Every joint of a six-legged robot is a hobby servo that needs a holder: twelve a robot, 3,600 a year. The case is 40.6 × 19.8 mm. Its ears lie 26 mm above its lid with holes on 48 × 10 mm, and its shaft is 10.2 mm off the middle. The top of its horn is 42.13 mm above the lid.

In line with the shaft, beyond the lid, sits a flanged bearing with a 3 mm bore and a 0.9 mm flange. From the inner side of that flange's seat to the top of the horn must be 47.63 mm. Two holders join back to back with their servos at right angles, in left and right legs alike. They use our range's pattern, an 8 mm hole and four 2.3 mm holes on a 16.7 mm circle. The joint takes 0.94 N·m at stall. A three-wire lead must be tied to the holder.

One cradle for all twelve places is worth a few spare holes. It is laser-cut from 1.5 mm 5052-H32, with a floor and two ear tabs bent up from one wall, then anodised black.

The height sum leaves 5.5 mm between the flange's seat and the lid. The flange takes 0.9 mm and a spacer 1.5 mm, so the lid sits 3.1 mm above the floor's underside and the tabs end at 29.1 mm. The floor has a 4.2 mm hole on each side of the middle, 10.2 mm out, for a clinched M3 standoff that is both nut and spacer. Either hole can be used, so the part suits both hands.

The wall stands 2.1 mm off the servo, which clears a 1.6 mm screw head. The four holes of each ring are 90° apart, so two cradles still line up when one is turned by 90°. Slots near the wall's ends take the lead's tie.

The part in build123d (millimetres):

```python
"""Servo cradle."""

import math
from build123d import *

CLEAR_M3 = 3.4
PATTERN_BORE, PATTERN_HOLE, PATTERN_R = 8, 2.3, 8.35
SHAFT_OFFSET = 10.2
EAR_PITCH = (48, 10)
SHEET, BEND_R = 1.5, 1.5
BEND_OUT = SHEET + BEND_R
WALL_X, CRADLE_EDGE, CRADLE_CORNER = 13.5, -11.5, 2.5  # wall's outer face and the open edge, from the servo's middle
CRADLE_L, FLOOR_L, TAB_GAP, TAB_TOP, RELIEF = 56, 43, 41.2, 29.1, 1.5
TONGUE_W, TONGUE_TOP, LOW_PATTERN_Z, HIGH_PATTERN_Z, SIDE_PATTERN_Y = 25, 40.5, 13, 30.2, 17.5
CLINCH_HOLE = 4.2
WALL_SLOT, WALL_SLOT_Y = (4, SHEET), CRADLE_L / 2 - 1.5 * SHEET  # for the lead's tie, one sheet thickness in from the wall's end


def corners(sketch, *points):
    """The sketch's vertices at these points and at their mirror images in both axes."""
    return [v for v in sketch.vertices() if any(math.dist((abs(v.X), abs(v.Y)), p) < 0.01 for p in points)]


def erector_pattern(turn=0, bore=PATTERN_BORE):
    with BuildSketch() as holes:
        Circle(bore / 2)
        with PolarLocations(PATTERN_R, 4, start_angle=turn):
            Circle(PATTERN_HOLE / 2)
    return holes.sketch


def bend_section(turn):
    """A quarter ring about the origin, in the quadrant that starts at this angle."""
    with BuildSketch() as ring:
        Circle(BEND_OUT)
        Circle(BEND_R, mode=Mode.SUBTRACT)
        Rectangle(BEND_OUT, BEND_OUT, rotation=turn, align=Align.MIN, mode=Mode.INTERSECT)
    return ring.sketch


def cradle_floor():
    """The floor as far as its bend, with an axle hole for either hand of leg."""
    with BuildSketch() as floor:
        with Locations((CRADLE_EDGE, 0)):
            Rectangle(WALL_X - BEND_OUT - CRADLE_EDGE, FLOOR_L, align=(Align.MIN, Align.CENTER))
        fillet(floor.vertices().group_by(Axis.X)[0], CRADLE_CORNER)
        add(erector_pattern(45), mode=Mode.SUBTRACT)
        with GridLocations(0, 2 * SHAFT_OFFSET, 1, 2):
            Circle(CLINCH_HOLE / 2, mode=Mode.SUBTRACT)
    return floor.sketch


def cradle_wall():
    """The wall between its bends: length across, height up."""
    low, high = BEND_OUT + RELIEF, TAB_TOP - BEND_OUT
    half = [(FLOOR_L / 2, BEND_OUT), (FLOOR_L / 2, low), (CRADLE_L / 2, low), (CRADLE_L / 2, high), (TAB_GAP / 2, high),
            (TAB_GAP / 2, high - RELIEF), (TONGUE_W / 2, high - RELIEF), (TONGUE_W / 2, TONGUE_TOP)]
    with BuildSketch() as wall:
        Polygon(*half, *[(-y, z) for y, z in reversed(half)], align=None)
        fillet(corners(wall, half[2], half[6], half[7]), CRADLE_CORNER)
        fillet(corners(wall, half[1], half[5]), RELIEF / 2)
        with Locations((0, LOW_PATTERN_Z), (SIDE_PATTERN_Y, LOW_PATTERN_Z), (-SIDE_PATTERN_Y, LOW_PATTERN_Z), (0, HIGH_PATTERN_Z)):
            add(erector_pattern(45), mode=Mode.SUBTRACT)
        with Locations((WALL_SLOT_Y, LOW_PATTERN_Z), (-WALL_SLOT_Y, LOW_PATTERN_Z)):
            SlotOverall(*WALL_SLOT, rotation=90, mode=Mode.SUBTRACT)
    return wall.sketch


def cradle_tabs():
    """The two tabs that carry the servo's ears, as far as their bends."""
    with BuildSketch() as tabs:
        with Locations((CRADLE_EDGE, 0)):
            Rectangle(WALL_X - BEND_OUT - CRADLE_EDGE, CRADLE_L, align=(Align.MIN, Align.CENTER))
        Rectangle(CRADLE_L, TAB_GAP, mode=Mode.SUBTRACT)
        fillet(tabs.vertices().group_by(Axis.X)[0], CRADLE_CORNER)
        with GridLocations(EAR_PITCH[1], EAR_PITCH[0], 2, 2):
            Circle(CLEAR_M3 / 2, mode=Mode.SUBTRACT)
    return tabs.sketch


with BuildPart() as cradle:
    extrude(cradle_floor(), SHEET)
    with BuildSketch(Plane.XZ):
        with Locations((WALL_X - BEND_OUT, BEND_OUT)):
            add(bend_section(-90))
    extrude(amount=FLOOR_L / 2, both=True)
    with BuildSketch(Plane.YZ.offset(WALL_X - SHEET)):
        add(cradle_wall())
    extrude(amount=SHEET)
    with BuildSketch(Plane.XZ.offset(TAB_GAP / 2), Plane.XZ.offset(-CRADLE_L / 2)):
        with Locations((WALL_X - BEND_OUT, TAB_TOP - BEND_OUT)):
            add(bend_section(0))
    extrude(amount=(CRADLE_L - TAB_GAP) / 2)
    with BuildSketch(Plane.XY.offset(TAB_TOP - SHEET)):
        add(cradle_tabs())
    extrude(amount=SHEET)

result = cradle.part
```
